On top of a survey airplane's foam fuselage, ahead of the wing, an opening gives access to a satellite receiver, and this part closes it flush with the skin. The opening is 41.6 mm wide and 50.6 mm long with corners of about 6 mm radius; its ledge rises 7.5 mm over 50 mm toward the rear, and the outer skin runs about 5 mm above it. At the foot of each end wall the foam has a slot for a catch, 14 mm wide, about 1.2 mm deep and reaching about 2 mm above the ledge. The receiver, 25 x 25 mm, lies just under the ledge and must see the sky through the part. Sun and airflow act on it, it must not come off in flight, and it opens by hand. 3,000 a year.

The receiver rules out metal and carbon, and the sun calls for a plastic that weathers well: ASA, injection moulded. It follows the fuselage's curved skin at a wall of about 1.6 mm, with a rim down to the sloping ledge, so that it sits flush and is stiff at its edge.

At 41 x 50 mm it has 0.3 mm of play all round in the opening, enough for the spread of a foam moulding.

Each end has a barb at the foot of the rim, 12 mm wide and reaching out 1 mm, with a sloped underside that leads it in. The barbs snap into the foam, so no screws are needed. A notch 9 mm wide in the front edge takes a fingernail to lift it.

The part in build123d (millimetres):

```python
"""Small cover."""

import functools
import math
from build123d import *

DRAFT = 1
JOINT_X = 124.5
RIB_WIDTH = 12.5
POD = [(-90, 149.5, 24, 35, 149, 69.6, 148, 88, 69.6, 3, 37, 36), (-57, 154, 23, 44, 153, 74, 150.5, 106, 70, 1, 44, 32),
       (-24, 158.5, 23, 52, 157.3, 89, 150, 124, 69.5, 0, 49, 28), (0, 162, 25, 62, 160, 113, 147.5, 133.5, 69, 0, 52, 26),
       (9, 163.3, 25, 67, 161.5, 126, 150.5, 132, 68.7, 0.2, 53, 25), (20, 164.7, 25, 72, 163, 135, 155, 130.5, 68.3, 0.5, 54, 25),
       (45, 167.5, 25, 75, 165.5, 141, 162, 129, 67.3, 1.5, 55, 23), (85, 170, 22, 70, 167, 142, 165.5, 128.5, 65, 4, 56, 21),
       (130, 171, 15, 55, 164, 142, 161, 127.5, 61, 9, 55, 18), (180, 169.5, 12, 40, 157, 140, 151, 127.5, 55, 18, 52, 16),
       (225, 164.5, 10, 34, 148, 137, 138, 127, 47, 30, 46, 14), (252, 160, 10, 30, 142, 130, 129.5, 126.5, 42.5, 39, 41, 13),
       (262, 158, 10, 29, 139.5, 112, 128, 125, 40.5, 43, 40, 12), (270, 157, 10, 28, 138.5, 86, 128, 124.3, 39, 46, 39, 12),
       (287, 153.5, 9, 25, 138, 62, 127.5, 123.3, 35, 52, 36, 11), (312, 149, 9, 21, 137.5, 43, 127.5, 122, 30, 62, 31, 9),
       (346, 142, 8, 17, 136, 27, 128, 118, 22, 77, 24, 7), (369, 137, 6, 12, 134.5, 17.5, 130, 112, 16.8, 87, 18, 5)]
SMALL_COVER = (20.5, -49, 1, 6, 150, 157.5)
LID_WALL = 1.6
CATCH_HEIGHT = 1.2
CATCH = (1, 12)
COVER_NOTCH = (0, 9)


def slope(degrees):
    return math.tan(math.radians(degrees))


def slab(x=(-1000, 1000), y=(-1000, 1100), z=(-400, 400)):
    return Solid.make_box(x[1] - x[0], y[1] - y[0], z[1] - z[0], Plane((x[0], y[0], z[0])))


def prism(plane, points, depth, draft=DRAFT, radius=0):
    """An outline on the plane, drawn along its normal and narrowing by the draft."""
    corners = [Vector(p) for p in points]
    if sum(a.cross(b).Z for a, b in zip(corners, corners[1:] + corners[:1])) < 0:
        corners.reverse()
    sides = [(b - a).normalized() for a, b in zip(corners, corners[1:] + corners[:1])]
    outlines = []
    for z in (0, depth):
        inset, edges, ends = z * slope(draft), [], []
        for corner, before, after in zip(corners, sides[-1:] + sides, sides):
            turn = math.atan2(before.cross(after).Z, before.dot(after))
            inward = Vector(0, 0, 1).cross(before + after).normalized()
            tip = corner + inward * (inset / math.cos(turn / 2)) + Vector(0, 0, z)
            r = radius and math.copysign(radius, turn) - inset
            run = r * math.tan(turn / 2)
            ends.append((tip - before * run, tip + inward * r * (1 / math.cos(turn / 2) - 1), tip + after * run))
        for arc, following in zip(ends, ends[1:] + ends[:1]):
            if radius:
                edges.append(Edge.make_three_point_arc(*arc))
            edges.append(Edge.make_line(arc[2], following[0]))
        outlines.append(Wire(edges))
    return Solid.make_loft(outlines, ruled=True).moved(plane.location)


def pocket(plane, width, length, depth, draft=DRAFT, radius=0):
    """A drafted block from the plane, width by length at its far end; round if the radius is half the width."""
    more = depth * slope(draft)
    if 2 * radius >= max(width, length):
        return Solid.make_cone(radius + more, radius, depth, plane) if draft else Solid.make_cylinder(radius, depth, plane)
    a, b = width / 2 + more, length / 2 + more
    return prism(plane, [(-a, -b), (a, -b), (a, b), (-a, b)], depth, draft, radius and radius + more)


def even(rows, count):
    """Rows at even steps, on curves that pass through the given ones and never overshoot them."""
    steps = [max(abs(v - u) for u, v in zip(a, b)) for a, b in zip(rows, rows[1:])]
    rates = [[(v - u) / h for u, v in zip(a, b)] for a, b, h in zip(rows, rows[1:], steps)]
    middle = [[2 * p * q / (p + q) if p * q > 0 else 0 for p, q in zip(a, b)] for a, b in zip(rates, rates[1:])]
    slopes, out = [rates[0], *middle, rates[-1]], []
    for i in range(count):
        s, k = i * sum(steps) / (count - 1), 0
        while k < len(steps) - 1 and s > steps[k]:
            s, k = s - steps[k], k + 1
        t, h = s / steps[k], steps[k]
        out.append([(1 + 2 * t) * (1 - t) ** 2 * a + t * (1 - t) ** 2 * h * p + t * t * (3 - 2 * t) * b + t * t * (t - 1) * h * q
                    for a, b, p, q in zip(rows[k], rows[k + 1], slopes[k], slopes[k + 1])])
    return out


def ledge(lid):
    """The plane that a lid rests on, with its origin under the lid's front edge."""
    _, front, rear, _, z_front, z_rear = lid
    return Pos(0, front, z_front) * Rot(math.degrees(math.atan2(z_rear - z_front, rear - front)), 0, 0)


def lid_length(lid):
    return math.hypot(lid[2] - lid[1], lid[5] - lid[4])


def lid_prism(lid, more, draft):
    """An upright prism on a lid's outline. Its ends lean from the centre line, for the draft of the pod's halves."""
    half, front, rear, radius, *heights = lid
    half, front, rear, lean = half + more, front - more, rear + more, half * slope(DRAFT)
    outline = [(0, front), (half, front + lean), (half, rear - lean), (0, rear), (-half, rear - lean), (-half, front + lean)]
    return prism(Plane.XY.offset(min(heights) - 1), outline, 30, draft, radius + more)


def lid_shell(lid, skin):
    """The left half of a lid: the skin within its outline, with a rim down to the ledge."""
    with BuildPart() as part:
        add(lid_prism(lid, 0, DRAFT) & slab(x=(0, 100)))
        add(skin, mode=Mode.INTERSECT)
        split(bisect_by=Plane(ledge(lid)))
        add(lid_prism(lid, -LID_WALL - 0.1, DRAFT) & skin.moved(Pos(-0.5, 0, -LID_WALL)) & slab(x=(-0.2, 100)), mode=Mode.SUBTRACT)
    return part.part


def lid_catches(lid, catches):
    """A barb with a lead-in at the foot of the rim, in front and behind"""
    length, out = lid_length(lid), []
    for start, sign, (reach, width) in zip((0, length), (-1, 1), catches):
        barb = [(-1, 0), (reach - 1, 0), (reach, CATCH_HEIGHT), (reach - 0.1, CATCH_HEIGHT + 0.5), (-1, CATCH_HEIGHT + 1.1)]
        out.append(prism(Plane.YZ.offset(-width / 2), [(start + sign * y, z) for y, z in barb], width, 0).moved(ledge(lid)))
    return out


def nail_notch(lid, x, width):
    return pocket(Plane((x, lid[1], 180), z_dir=(0, 0, -1)), width, 7, 180 - lid[4] - 3, DRAFT, 2.8)


def pod_section(y, crown, spine, flank_x, flank_z, edge, up, low, side, keel, bilge, flat):
    """Half a section: from the crown out to the edge of the wing fillet, back under it, and round the bilge to the keel."""
    over, rim, drop = edge - side, up - low, min(26, 0.35 * (low - keel))
    nose, lift = min(0.8 * rim, 0.25 * edge), 0.02 * over
    poles = [(0, crown), (spine, crown - 0.02 * spine), (flank_x, flank_z), (edge - nose, up), (edge, up - 0.25 * rim),
             (edge, low + 0.2 * rim), (edge - min(nose, 0.3 * over), low), (side + min(22, 0.4 * over), low - 0.1 * drop - lift),
             (side, low - 0.3 * drop - lift), (side, low - drop), (side, keel + bilge), (0.6 * side + 0.4 * flat, keel + 0.2 * bilge),
             (flat, keel + 0.02 * flat), (0, keel)]
    poles = [Vector(x, y, z) for x, z in poles]
    return Wire([Edge.make_bspline(poles, [0, 0, 0, *range(12), 11, 11, 11], 3), Edge.make_line(poles[-1], poles[0])])


@functools.cache
def pod_skin():
    return Solid.make_loft([pod_section(*row) for row in even(POD, 60)]) & slab(x=(-10, JOINT_X - RIB_WIDTH))


with BuildPart() as cover:
    add(lid_shell(SMALL_COVER, pod_skin()))
    mirror(about=Plane.YZ)
    add(lid_catches(SMALL_COVER, (CATCH, CATCH)))
    add(nail_notch(SMALL_COVER, *COVER_NOTCH), mode=Mode.SUBTRACT)

result = cover.part
```
